This is the fixed axle of a robot's hub-motor wheel, held at one end only. Positions run along it from the middle of the tread, outward positive: a leg with a 12 mm bore holds it from -30 to -18, with M5 set screws at -24 from below and from behind; 6001 bearings (12 x 28 x 8) sit at -11.5 to -3.5 and 22.5 to 30.5, with the stator's hub, 12 mm in bore, between them, which has a 3 mm keyway and, in line with it, a 5 mm wide notch from -3.5 to 2, where the leads pass in an insulating sleeve of 5 mm outside. Two 2 mm leads come from the leg's end at -30 and must reach the windings at -0.5. Allow 200 N upward and 100 N sideways where the 90 mm tyre meets the floor, and 1.5 N m from the motor; it gets wet and dusty, and 80 are needed a year.

Bending is worst where the axle enters the leg: 200 x 18 + 100 x 45 = 8,100 N mm. A 12 mm axle with a 7 mm bore has a section modulus of 150 mm³, so it sees 54 MPa. Stainless 303 takes that easily, resists rust and turns well.

A collar of 16 mm from -18 to -11.5 butts on the leg and on the inner ring of the first bearing. The outer end stops at 29.5, 1 mm short of the second bearing's outer face, so that a washer under an M5 screw can clamp bearings and stator hub against the collar. A gap of 0.2 mm would be too little: the inner ring of a 6001 may be 0.12 mm narrow, two of them 0.24 mm, and the washer would then land on the axle and clamp nothing. The 1 mm leaves at least 0.76 mm for errors in the lengths of hub and axle. To ISO 2768-m these may come to 0.5 mm: 0.2 mm on the hub's 26 and 0.3 mm on the axle's 41 from the collar to the end.

The bore ends at 2.5, just past a 5 mm side hole for the leads. The keyway, from 5 to 15, therefore lies in solid metal. The side hole faces level, near the neutral line for the wheel's weight. Two flats, 6 mm long and a quarter turn apart, take the set screws and fix the axle's angle.

The part in OpenSCAD (millimetres):

```openscad
/* Axle. z runs along it as in the brief, +y is up and +x points to the rear. */

$fn = 96;

LEG_IN = -18;
WHEEL_BEARING = [12, 28, 8];  // 6001
INNER_BEARING_Z = -11.5;
OUTER_BEARING_Z = 22.5;
AXLE_END = OUTER_BEARING_Z + WHEEL_BEARING[2];
AXLE_START = -30;
AXLE_COLLAR_D = 16;
AXLE_BORE = 7;
AXLE_BORE_END = 2.5;
AXLE_FLAT = 5.3;
AXLE_SET_Z = -24;
AXLE_LEAD_Z = -0.5;
AXLE_KEY = 3;
AXLE_KEY_L = 10;
AXLE_KEY_Z = 10;
AXLE_KEY_DEPTH = 1.8;
AXLE_LEAD_D = 5;
AXLE_FLAT_L = 6;
AXLE_THREAD = 9;
AXLE_THREAD_D = 5;
PITCH = 0.8;  // M5
SLIP = 0.03;
END_CHAMFER = 0.5;
COLLAR_CHAMFER = 0.3;
eps = 0.01;

AXLE_D = WHEEL_BEARING[0];
AXLE_TOP = AXLE_END - 1;  // it ends inside the second bearing, so that the washer clamps the inner rings

reach = (AXLE_KEY_L - AXLE_KEY) / 2;

// A round piece with chamfers at its low and high ends.
module rod(d, low, high, c_low = 0, c_high = 0) {
    r = d / 2;
    rotate_extrude()
        polygon(concat(
            [[0, low]],
            c_low > 0 ? [[r - c_low, low], [r, low + c_low]] : [[r, low]],
            c_high > 0 ? [[r, high - c_high], [r - c_high, high]] : [[r, high]],
            [[0, high]]
        ));
}

module body() {
    rod(AXLE_D - SLIP, AXLE_START, LEG_IN + eps, c_low = END_CHAMFER);
    rod(AXLE_COLLAR_D, LEG_IN, INNER_BEARING_Z, COLLAR_CHAMFER, COLLAR_CHAMFER);
    rod(AXLE_D, INNER_BEARING_Z - eps, AXLE_TOP, c_high = END_CHAMFER);
}

// Blind thread from the top, with the tap drill three pitches deeper.
module tapped() {
    end = AXLE_TOP - AXLE_THREAD;
    rod(AXLE_THREAD_D, end, AXLE_TOP + eps);
    rod(AXLE_THREAD_D - PITCH, end - 3 * PITCH, end + eps);
}

module flats() {
    translate([AXLE_FLAT, -AXLE_D, AXLE_SET_Z - AXLE_FLAT_L / 2])
        cube([AXLE_D - AXLE_FLAT, 2 * AXLE_D, AXLE_FLAT_L]);
    translate([-AXLE_D, -AXLE_D, AXLE_SET_Z - AXLE_FLAT_L / 2])
        cube([2 * AXLE_D, AXLE_D - AXLE_FLAT, AXLE_FLAT_L]);
}

module keyway() {
    translate([AXLE_D / 2 - AXLE_KEY_DEPTH, 0, 0])
        rotate([90, 0, 90])
            linear_extrude(AXLE_D / 2 + AXLE_KEY_DEPTH)
                hull()
                    for (z = [AXLE_KEY_Z - reach, AXLE_KEY_Z + reach])
                        translate([0, z]) circle(d = AXLE_KEY);
}

difference() {
    body();
    rod(AXLE_BORE, AXLE_START - eps, AXLE_BORE_END);
    tapped();
    flats();
    // both leads leave here
    translate([0, 0, AXLE_LEAD_Z])
        rotate([90, 0, 90])
            cylinder(d = AXLE_LEAD_D, h = AXLE_D);
    keyway();
}
```
